- Lifting column of a pallet carrier: a screw jack pushes it up 55 mm, and it carries one end of a load beam.
- Datum: its foot, z up. The beam rests at z = 203.
- Jack nut in the foot: flange 52 x 10, body 30 to z = 44, four M5 screws on a 40 mm circle. The 20 mm spindle reaches z = 105 at most.
- It slides in two plain dry bushes of 60 mm bore.
- A 16 mm round key, held by an M6 screw, stops it turning. The key sits at z = 91, its seat 22 from the axis. It also meets the lift's hard stops, 2 mm beyond each end of the stroke.
- The beam has a 4 mm sole, then a block bored 40 x 26 deep. An M8 screw enters crosswise at z = 219. The beam is lifted off by hand, often tilted.
- Load: 6.5 kN down, some 0.4 kN sideways at the beam.
- Top exposed to splashes; 600 a year.

The nut decides the diameter. Its 52 mm flange sits in a recess of 52.4 mm, and a 60 mm column leaves 3.8 mm of wall round it. The load then presses the flange against a solid face at z = 10. In the 28 mm bore above, 6.5 kN makes only 3 MPa.

C45 is turned, induction hardened where it slides, ground there to 59.91 mm and hard chromed 0.02 mm thick, which makes 59.95 mm for the dry bushes. Left bare, it would rust where splashes reach it, and the rust would wear the bushes. The rest is masked: chrome would take 0.04 mm of the head's 0.05 mm of play in its block. The bore runs on to z = 185, past the spindle's reach, which takes out some 0.4 kg; above that the column is solid.

The key's pocket is 8 mm deep, so its side carries the turning force, and the jack's push at the hard stops, and the M6 thread behind it only holds it in.

The head fits the beam's block on a land that ends 2 mm above the sole, then tapers to 36 mm. A longer straight fit would jam when the beam is lifted at a tilt. Even a land that ended 5 mm above the sole would: past the 0.8 mm chamfer of the block's bore it would measure 40.17 mm from corner to corner, in a bore of 40 mm, and bind at a tilt of some 0.7°. This one measures 39.97 mm and can't bind in the bore. The 1.2 mm of it that bears there takes the 0.4 kN sideways at some 8 MPa. The M8 thread crosses the head.

CAD program (CadQuery, mm):

```python
"""Column. Its foot is at z = 0, and the key points to +x."""

import math
import cadquery as cq

COLUMN_D = 60  # its sliding face is drawn over 0.02 of hard chrome
BEAM_T = 4
SPIGOT_D = 40
SPIGOT_L = 28
LOCK_Z = 16
SPIGOT_LAND, SPIGOT_TIP = 2, 36  # the head fits its block on a short land and tapers above it, for a tilted beam; a land of 5 would bind
COLUMN_L, COLUMN_BORE = 203, (28, 185)
NUT_FLANGE, NUT_BODY, NUT_PCD, NUT_THREAD = (52, 10), (30, 44), 40, 13
KEY_Z = 91
KEY_D = 16
KEY_SEAT = 22
PITCH = {3: 0.5, 4: 0.7, 5: 0.8, 6: 1, 8: 1.25, 10: 1.5}
SLIDE, LEAD_IN = 0.05, 0.8  # a spigot's play, and the chamfer of every seat


def blind_threads(plane, pcd, size, depth):
    """Four tapped holes on a bolt circle, drilled three pitches deeper than their thread."""
    points = plane.polarArray(pcd / 2, 45, 360, 4)
    thread = points.circle(size / 2).extrude(depth)
    drill = (
        cq.Workplane(plane.plane)
        .polarArray(pcd / 2, 45, 360, 4)
        .circle(round(size - PITCH[size], 1) / 2)
        .extrude(depth + 3 * PITCH[size])
    )
    return thread.union(drill)


r, head, top = (COLUMN_D - SLIDE) / 2, (SPIGOT_D - SLIDE) / 2, COLUMN_L + SPIGOT_L
flange, body = NUT_FLANGE[0] / 2 + 0.2, NUT_BODY[0] / 2
land_top = COLUMN_L + BEAM_T + SPIGOT_LAND
taper = math.atan2(head - SPIGOT_TIP / 2, top - land_top)

column = (
    cq.Workplane("XZ")
    .polyline([
        (flange, LEAD_IN),
        (flange + LEAD_IN, 0),
        (r - 1, 0),
        (r, 1),
        (r, COLUMN_L - 1),
        (r - 1, COLUMN_L),
        (head, COLUMN_L),
        (head, land_top),
        (SPIGOT_TIP / 2 + math.sin(taper), top - math.cos(taper)),
        (SPIGOT_TIP / 2 - 1, top),
        (0, top),
        (0, COLUMN_BORE[1]),
        (COLUMN_BORE[0] / 2, COLUMN_BORE[1]),
        (COLUMN_BORE[0] / 2, NUT_BODY[1] + 1),
        (body, NUT_BODY[1] + 1),
        (body, NUT_FLANGE[1] + LEAD_IN),
        (body + LEAD_IN, NUT_FLANGE[1]),
        (flange, NUT_FLANGE[1]),
    ])
    .close()
    .revolve(360, (0, 0, 0), (0, 1, 0))
)

nut_seat = cq.Workplane("XY", origin=(0, 0, NUT_FLANGE[1]))
column = column.cut(blind_threads(nut_seat, NUT_PCD, 5, NUT_THREAD))

key_face = cq.Plane(origin=(r, 0, KEY_Z), xDir=(0, 1, 0), normal=(1, 0, 0))
column = column.cut(cq.Workplane(key_face).circle(KEY_D / 2).extrude(-(r - KEY_SEAT)))
column = column.cut(cq.Workplane(key_face).circle(6 / 2).extrude(-r))

lock = cq.Workplane("XZ", origin=(0, 0, COLUMN_L + LOCK_Z)).circle(8 / 2).extrude(SPIGOT_D, both=True)
column = column.cut(lock)

result = column
```
